- Breaks crop spray into droplets by spinning under a drone's arm. Its speed sets the droplet size.
- Datum: the shaft's axis and the upper face of the M4 nut that holds the disc from below.
- Shaft: 4 mm, with a flat 1.5 mm from its axis, and a 6 mm shoulder that bears down at z = 7.
- Feed: a spout, 7 mm across, 12 mm off the axis, ends at z = 5.
- Guard: its lip ends at z = 8, about 43 mm off the axis. Droplets must leave below it.
- Up to 12,000 rpm; up to 1.5 l/min at lower speeds.
- Light, because the motor gives only 0.04 N m.
- Wears and clogs, so crews change it. 240 a year.

Liquid has to reach the rim in an even film and leave it in many equal threads. That calls for fine detail on a light disc, which sintered PA12 gives without a mould.

The disc is 80 mm across, so the rim runs at 50 m/s at top speed. Even a free ring would see only 2.5 MPa (density times speed squared). The web can therefore be 2 mm thick, and 1.5 at the rim.

The spout lays liquid between the 10 mm hub and twelve vanes, which start 18 mm out and bring it up to speed. From 25 mm out, the disc rises slightly to its edge, where 36 notches divide the film. The rim's top is at z = 3.5, 4.5 mm below the guard's lip.

The hub is 7 mm high and is clamped between shoulder and nut. A flat in its bore takes the drive.

The part in CadQuery (millimetres):

```python
"""Spray disc. Vanes lead the liquid out to a toothed rim."""

import cadquery as cq

DISC_D = 80
DISC_HUB = 7

profile = [
    (4.2, 0),
    (DISC_D - 30, 0),
    (DISC_D, 2),
    (DISC_D, 3.5),
    (DISC_D - 30, 2),
    (12, 2),
    (10, DISC_HUB),
    (4.2, DISC_HUB),
]
disc = (
    cq.Workplane("XZ")
    .polyline([(d / 2, h) for d, h in profile])
    .close()
    .revolve(360, (0, 0, 0), (0, 1, 0))
)

vanes = (
    cq.Workplane("XY", origin=(0, 0, 3.2 - 2.8 / 2))
    .polarArray(26, 0, 360, 12)
    .rect(16, 1.2)
    .extrude(2.8)
)
notches = (
    cq.Workplane("XY", origin=(0, 0, 3.2 - 6 / 2))
    .polarArray(DISC_D / 2, 5, 360, 36)
    .polygon(4, 3 * 2**0.5)
    .extrude(6)
)
disc = disc.union(vanes).cut(notches)

# the flat that the shaft drives
flat = cq.Workplane("XY", origin=(1.6, 0, DISC_HUB - 4)).box(
    3 - 1.6, 3, 4, centered=(False, True, False)
)

result = disc.union(flat)
```
